We need the upper anchor for the quad's coil-over dampers, one at each wheel, 80 a year.

Start from the damper's upper pin, which runs fore and aft. The frame rail, a 30 mm square steel tube with a 2 mm wall and corners rounded at 4 mm, has its flat outer face 26 mm inboard of the pin, and the pin is level with the rail's middle. The pin is a 12 mm shoulder screw that turns in a thin bush, 14 mm outside and 8 long. The damper ends in a fork with a gap of 8.6 mm, cut 26 mm deep from the pin.

At full bump the damper pushes with 4 kN, up and inward, 40° from vertical. It swings about 12° over the wheel's travel. Mud, stones and salt; the joint to the rail is never undone.

The fork's gap and the bush both call for an 8 mm plate, which leaves 0.3 mm on each side. What remains is the height at the rail. The vertical part of 4 kN is 3.1 kN, and 26 mm out from the face it bends the root with 80 N m. At 28 mm high the section has 1,045 mm³, so 76 MPa, and the inward push adds 12. That is well inside S235, and 28 mm stays within the rail's 30 mm height. Only 22 mm of that is flat, so the root's top and bottom ends stand up to 1.4 mm off the rounded corners. The weld must fill both gaps, as the bending is greatest there.

The lug is laser-cut, parallel from the root and rounded about the pin at 14 mm, so the fork can swing round it. The bush's seat is cut small and reamed to 14 mm, because a laser edge is too rough for a press fit.

CAD program (FreeCAD, mm):

```python
"""Damper bracket."""

import FreeCAD as App
import Part
from FreeCAD import Vector

PIN_D = 12  # the damper's shoulder screw, ISO 7379
TUBE = (30, 30, 2, 4)
LUG_T = 8
TOP_X = 110
TOP_Z = 790
DAMPER_HEAD = (151, TOP_Z)

root = TOP_X + TUBE[0] / 2 - DAMPER_HEAD[0]
lug = Part.makeBox(14 - root, LUG_T, 28, Vector(root, -LUG_T / 2, -14))
corners = [e for e in lug.Edges if e.CenterOfMass.x > 13.99 and abs(e.CenterOfMass.z) > 13.99]
lug = lug.makeFillet(13.5, corners)
lug = lug.cut(Part.makeCylinder((PIN_D + 2) / 2, 2 * LUG_T, Vector(0, -LUG_T, 0), Vector(0, 1, 0)))

result = lug
Part.show(result)
```
